Behind a motor's twelve wound teeth sits a ring-shaped circuit board that joins the coils. One part must hold the teeth in a circle and carry the board. Heights run from the teeth's rear face.

- Every tooth has a 1.2 mm hole on a 60.4 mm circle, every 30 degrees from zero.
- Coil end caps reach out to 30 mm radius and up to 8.5 mm, with a 1 mm radius cut-out round each hole.
- The housing's bore is 63 mm.
- Board: 61.6 mm across, 1.6 mm thick, underside at 10 mm. It is pushed on from behind, before the teeth go into the housing, and must stay down while its pins are soldered.
- The board's rim has three notches, 4 mm wide and 0.7 mm deep, at 45, 165 and 285 degrees, and one 1.8 mm wide at 255 degrees.
- Winding temperature 120 °C; varnished in place.
- Output: 10,000 a year.

A ring 3 mm high fits between end caps and bore, with twelve 1.1 mm pegs that hold the teeth. Round lugs back the pegs, as the holes lie at the ring's inner edge.

Six posts, 4 mm wide and 1 mm thick, rise between the lugs to 10 mm and carry the board. A 1.4 mm key enters the narrow notch, so the board fits in one position only.

Three hooks go through the wide notches and catch the board by 0.5 mm. Each bends over 8.9 mm and is 0.97 mm thick, so snapping on strains it by 1.5 × 0.97 × 0.5/8.9² = 0.9 %, which glass-filled PA6 bears once.

The barbs' undersides are at 11.9 mm, which leaves 0.3 mm of play over a 1.6 mm board. With the usual ±10 % a board can be 1.76 mm thick; without that play it would be 0.16 mm too thick for the hooks to close. The thinnest board, 1.44 mm, has 0.46 mm of play, so the board must be soldered lying on the posts.

The barbs would normally need slides in the mould. Instead, the ring is cut back under each hook, and a finger of the mould reaches up through there to form the barb. The hooks taper 3 degrees a side to match. A flat on the rim keeps the gate's stub off the housing.

The model, in CadQuery:

```python
"""Connection ring. The rear retaining ring: six posts carry the star board, three hooks hold it and a key clocks it."""

import math
import cadquery as cq

CORE_DRAFT = 1.5
SHUT_OFF = 3  # degrees, by which a face leans where the halves of a mould shut on each other
TEETH = 12
PEG_CIRCLE, PEG_D, PEG_LENGTH, PEG_PLAY, PEG_LUG_D = 60.4, 1.2, 3, 0.1, 1.8
RING_RADII, RING, GATE_FLAT = (30.1, 31.3), 3, 0.35
POST_ANGLES, POST_WIDTH = (15, 75, 135, 195, 255, 315), 4
HOOK_ANGLES, HOOK_WIDTH, HOOK_TIP, BARB = (45, 165, 285), 3, 1.8, 0.5
BOARD_AT = 10
BOARD = 1.6
BARB_AT = BOARD_AT + BOARD + 0.3  # the barbs' undersides; a board can be 10 % too thick
BOARD_D = 61.6
BOARD_KEY_ANGLE, BOARD_KEY, BOARD_NOTCH = 255, 1.6, 0.7


def lean(height, degrees=CORE_DRAFT):
    return height * math.tan(math.radians(degrees))


def make_retaining_ring():
    ring = (
        cq.Workplane("XZ")
        .polyline([(RING_RADII[0], 0), (RING_RADII[1], 0), (RING_RADII[1] - lean(RING, 1), RING), (RING_RADII[0] + lean(RING, 1), RING)])
        .close()
        .revolve(360, (0, 0, 0), (0, 1, 0))
    )
    lugs = cq.Workplane("XY").polarArray(PEG_CIRCLE / 2, 0, 360, TEETH).circle(PEG_LUG_D / 2).extrude(RING, taper=1)
    pegs = (
        cq.Workplane("XY")
        .polarArray(PEG_CIRCLE / 2, 0, 360, TEETH)
        .circle((PEG_D - PEG_PLAY) / 2)
        .extrude(-PEG_LENGTH)
        .faces("<Z")
        .edges()
        .chamfer(0.25)
    )
    return ring.union(lugs).union(pegs)


HOOK_FACE = BOARD_D / 2 - BOARD_NOTCH + 0.1


def hook_wedge():
    """A hook narrows toward its tip, flush with the mould's finger that forms its barb."""
    return (
        cq.Workplane("XY")
        .center(HOOK_FACE, 0)
        .rect(6, HOOK_WIDTH + 2 * lean(BARB_AT, SHUT_OFF))
        .extrude(BARB_AT + HOOK_TIP, taper=SHUT_OFF)
    )


def hook_window():
    """The way of that finger, through the ring and up to the barb."""
    return hook_wedge().intersect(cq.Workplane("XY").box(HOOK_FACE, 2 * HOOK_WIDTH, BARB_AT, centered=(False, True, False)))


inner, outer = RING_RADII[0] + 0.07, RING_RADII[1] - 0.13
flat = RING_RADII[1] - GATE_FLAT
hook = (
    cq.Workplane("XZ")
    .polyline([(HOOK_FACE, RING), (outer, RING), (outer - 0.12, BARB_AT + HOOK_TIP), (HOOK_FACE, BARB_AT + HOOK_TIP), (HOOK_FACE - 0.1 - BARB, BARB_AT + 0.4),
               (HOOK_FACE - 0.1 - BARB, BARB_AT), (HOOK_FACE - 0.1, BARB_AT)])
    .close()
    .extrude(HOOK_WIDTH, both=True)
    .intersect(hook_wedge())
)
gate_flat = (  # a flat keeps the gate's vestige off the housing
    cq.Workplane("YZ")
    .polyline([(flat, 0), (flat + 1, 0), (flat + 1, RING), (flat - lean(RING, 0.6), RING)])
    .close()
    .extrude(RING_RADII[1], both=True)
)
posts = (
    cq.Workplane("XY")
    .workplane(offset=RING)
    .polarArray((inner + outer) / 2, POST_ANGLES[0], 360, len(POST_ANGLES))
    .rect(outer - inner, POST_WIDTH)
    .extrude(BOARD_AT - RING, taper=0.6)
)
board_key = (
    cq.Workplane("XY")
    .workplane(offset=BOARD_AT)
    .center((inner + outer) / 2, 0)
    .rect(0.8, BOARD_KEY - 0.2)
    .extrude(BOARD, taper=1)
    .rotate((0, 0, 0), (0, 0, 1), BOARD_KEY_ANGLE)
)
ring = make_retaining_ring().cut(gate_flat).union(posts).union(board_key)
for a in HOOK_ANGLES:
    ring = ring.cut(hook_window().rotate((0, 0, 0), (0, 0, 1), a))
    ring = ring.union(hook.rotate((0, 0, 0), (0, 0, 1), a))

result = ring
```
